Floor plate of a benchtop dispenser of at most 40 kg. It carries a moving stage and an upper deck. Positions are x from the centre line and y from the housing's front face, in mm.

- Housing: 467 x 571 inside from y 2, corners R41. The plate is lowered in past front fittings that reach y 36 over 320 width.
- A floor frame lies against its underside out from x ±207.5, in front of y 62 and behind y 547, with M4 screws at x ±219, y 130, 290, 500 and x ±130, y 52, 559.
- Two 15 mm rails at x ±170, middle y 254.5, nine M3 screws each at 40 pitch. The left one guides; the right is set to it.
- Left rail's end mounts: y 73.5 and 435.5, M4 threads 16 apart.
- Pillars: x ±210, y 60 and 470, M6 threads 14 deep.
- Feet, M4: x ±150, y 82; x ±185, y 520.
- Drip tray: body 131 x 147, hanging 7 deep at x 0, y 140.
- Mount of the stage's home sensor: x -132.5, M4 threads at y 424 and 440, screwed from below.
- Stage's drag chain: M3 screws at x 208.5 and 216.5, y 254.5; its cable clip, M4, at x 222.5, y 231.5.
- Bulkhead, M4: x -150, 70 and 150, y 512.
- Earth screws, M4: x 150, y 529 for the mains; x 180, y 543 for the housing.
- Release pin, 8 mm, pressed in at x 77, y 50; it opens the stage's plate clamp.
- 200 a year.

The rails need a flat bed, and the whole machine stands on this plate. Aluminium tooling plate is bought flat; its outline and window are laser-cut and its holes drilled, tapped and reamed. It weighs about 6.1 kg. In steel it would be 6.1 x 7.85/2.7 = 18 kg, nearly half of the 40 kg allowed.

The 10 mm thickness comes from the pillar screws. The floor frame lies right under them, so their heads can't stand out: 4 mm of metal stays under each head, and the 6 mm head sits flush.

Two 3.97 mm dowel seats beside the left rail fix its direction. The right rail has only threads, because it is adjusted to the left one.

The outline, 462 x 566 mm, leaves 2.5 mm to the housing all round. A front notch 330 mm wide runs back to y 42, so the plate passes the front fittings with 6 mm to spare behind them and 5 mm at each side. The drip tray hangs in a 132 x 148 mm window by its rim.

The model, in CadQuery:

```python
"""Base."""

import cadquery as cq

WIDTH, DEPTH, CORNER, WALL, SHELL_Z = 471, 575, 43, 2, 7.5
OPENING_W = 314
FLOOR_SCREWS = [(x, y) for x in (-219, 219) for y in (130, 290, 500)] + [(x, y) for x in (-130, 130) for y in (52, 559)]
FEET = [(-150, 82), (150, 82), (-185, 520), (185, 520)]
BASE_T, BAY_Y, BAY_END = 10, 42, 492
BASE_Z = SHELL_Z + WALL
BASE_TOP = BASE_Z + BASE_T
PILLARS = [(x, y) for x in (-210, 210) for y in (60, 470)]
BULKHEAD_X = (-150, 70, 150)
DRIP_AT = (0, 140)
DRIP_WINDOW = (132, 148)
CLIP_BORE = 8
EARTHS = [(150, 529), (180, 543)]  # the mains' own screw, and the housing's bond
RELEASE = (77, 50)
RELEASE_SEAT = 7.97
CARRIAGE_L = 59
RAIL_W = 15
RAIL_PITCH = 40
SADDLE_L = 44
SADDLE_W = 50
MOUNT_T = 10
MOUNT_PITCH = 16
SENSOR_OFFSET, HOME_OVERRUN, HOME_GAP = 13, 4, (CARRIAGE_L - SADDLE_L) / 2
GRIP = 4
DOWEL_D = 4
PIN_SEAT = 3.97
TRAVEL = (-226, 67)
GANTRY_X, BEAM_Y = 170, 334
CHAIN_OFFSET = 42.5
CHAIN_END = 20
CHAIN_HOLES = 8
SIDES = (-1, 1)


def on_rail(rail_x, points):
    """Places given along and across a rail, in the plan of the base."""
    return [(rail_x - across, BEAM_Y + along) for along, across in points]


def rail_ends():
    return TRAVEL[0] - CARRIAGE_L / 2, TRAVEL[1] + CARRIAGE_L / 2


def rail_holes():
    start, end = rail_ends()
    gaps = int((end - start - 12) // RAIL_PITCH)
    return [((start + end) / 2 + RAIL_PITCH * (k - gaps / 2), 0) for k in range(gaps + 1)]


def rail_dowels():
    """A rail is pressed against two dowels as it is screwed down."""
    holes = rail_holes()
    return [(x, (RAIL_W + DOWEL_D) / 2) for x, _ in (holes[0], holes[-1])]


def mount_screws():
    start, end = rail_ends()
    return [(x, side * MOUNT_PITCH / 2) for x in (start - MOUNT_T / 2, end + MOUNT_T / 2) for side in SIDES]


def home_screws():
    """The stage homes toward the rear, where its sensor's mount stands beside the left rail."""
    x = TRAVEL[1] + SADDLE_L / 2 + SENSOR_OFFSET - HOME_OVERRUN
    y = -SADDLE_W / 2 - HOME_GAP - MOUNT_T / 2
    return [(x + side * MOUNT_PITCH / 2, y) for side in SIDES]


CHAIN_X = min(sum(TRAVEL) / 2, -CHAIN_END - 5)  # the fixed end, near the middle of the travel
CHAIN_SCREWS = [(CHAIN_X, -CHAIN_OFFSET + side * CHAIN_HOLES / 2) for side in SIDES]
CHAIN_CLIP = (CHAIN_X - CHAIN_END - 3, -CHAIN_OFFSET - CLIP_BORE / 2 - 6)  # holds the leads just before the fixed end
BULKHEAD_FEET = [(x, BAY_END + 20) for x in BULKHEAD_X]

RAIL_MOUNTS = on_rail(-GANTRY_X, mount_screws() + home_screws())
THREADS = on_rail(-GANTRY_X, rail_holes()) + on_rail(GANTRY_X, rail_holes() + CHAIN_SCREWS)
SCREWS = FLOOR_SCREWS + FEET + EARTHS + BULKHEAD_FEET + on_rail(GANTRY_X, [CHAIN_CLIP])

underside = cq.Workplane("XY", origin=(0, 0, BASE_Z))
top = cq.Workplane("XY", origin=(0, 0, BASE_TOP))

opening = underside.rect(OPENING_W + 16, 2 * BAY_Y).extrude(BASE_T).edges("|Z").fillet(5)
drip_window = underside.center(*DRIP_AT).rect(*DRIP_WINDOW).extrude(BASE_T).edges("|Z").fillet(10)

base = (
    underside.center(0, DEPTH / 2)
    .rect(WIDTH - 9, DEPTH - 9)
    .extrude(BASE_T)
    .edges("|Z")
    .fillet(CORNER - 4.5)
    .cut(opening)
    .cut(drip_window)
)

# through holes
base = (
    base.copyWorkplane(top)
    .pushPoints(THREADS).hole(3)
    .pushPoints(on_rail(-GANTRY_X, rail_dowels())).hole(PIN_SEAT)
    .pushPoints(RAIL_MOUNTS).hole(4.5)
    .pushPoints(PILLARS).hole(6.6)
    .pushPoints(SCREWS).hole(4)
    .pushPoints([RELEASE]).hole(RELEASE_SEAT)
)

# seats of the screws that come through the base from its far side
base = (
    base.copyWorkplane(underside)
    .pushPoints(RAIL_MOUNTS).circle(8 / 2).cutBlind(BASE_T - GRIP)
    .pushPoints(PILLARS).circle(11 / 2).cutBlind(BASE_T - GRIP)
)

result = base
```
